The rear idler of each track is pushed back by a spring and may give way by 50 mm. We need the member that slides in the track beam and joins the two.

Datum: the beam's rear mouth. The beam is raw square tube with its inner seam scarfed and a 52 mm bore, whose size and that of any raw tube in it scatter together by ±0.4 mm. The spring's end plug is welded on 448 mm inside the mouth, the idler's yoke 50 mm outside it. The idler's axis lies 73 mm below the beam's axis. At full recoil the spring pushes with 14.8 kN.

The sliding faces are plastic pads, 28 mm across and 3.1 mm high, with 12.2 mm pegs for a press fit. They must stay inside the beam over the whole travel. Forty a year; grit and water get in.

Square tube follows the beam's bore and needs no machining. A 45 mm tube with pads on all sides leaves 52 − 45 − 2 × 3.1 = 0.8 mm of play, twice the scatter, so raw tubes do not bind. It is S355, 4 mm thick, sawn to 498 mm, the distance from plug to yoke.

Eight 12 mm holes, one in each wall at two stations, take the pegs. The stations are 25 and 393 mm from the plug's end. The rear one lies 55 mm inside the mouth and only moves further in. The 368 mm between them keeps the pads' load down: the offset makes 14.8 kN × 73 mm = 1.08 kNm, so 2.9 kN a pad.

The weakest section is at the rear holes. Bending and thrust together give about 230 MPa there, against 355 MPa.

CAD program (CadQuery, mm):

```python
"""Slider. z runs rearward from the plug's end, 448 mm inside the beam's mouth; BEAM_Y, SLIDER_Y and PAD_Y count along the vehicle, where the mouth is at 415."""

import cadquery as cq

BEAM_Y = (-528, 415)
SLIDER = 45
SLIDER_WALL = 4
PLUG_T = 15
RECOIL = 50
SPRING_FITTED = 480
SLIDER_Y = (BEAM_Y[0] + SPRING_FITTED + PLUG_T, BEAM_Y[1] + RECOIL)
PAD_PEG = 12
PAD_Y = (SLIDER_Y[0] + 25, BEAM_Y[1] - 55)


def box_tube(w, h, wall, length):
    """Cold-formed hollow section along z."""
    outer = cq.Workplane("XY").rect(w, h).extrude(length).edges("|Z").fillet(2 * wall)
    inner = (
        cq.Workplane("XY")
        .rect(w - 2 * wall, h - 2 * wall)
        .extrude(length)
        .edges("|Z")
        .fillet(wall)
    )
    return outer.cut(inner)


def make_slider():
    part = box_tube(SLIDER, SLIDER, SLIDER_WALL, SLIDER_Y[1] - SLIDER_Y[0])
    for plane in ("YZ", "XZ"):
        pegs = (
            cq.Workplane(plane)
            .pushPoints([(0, y - SLIDER_Y[0]) for y in PAD_Y])
            .circle(PAD_PEG / 2)
            .extrude(SLIDER, both=True)
        )
        part = part.cut(pegs)
    return part


result = make_slider()
```
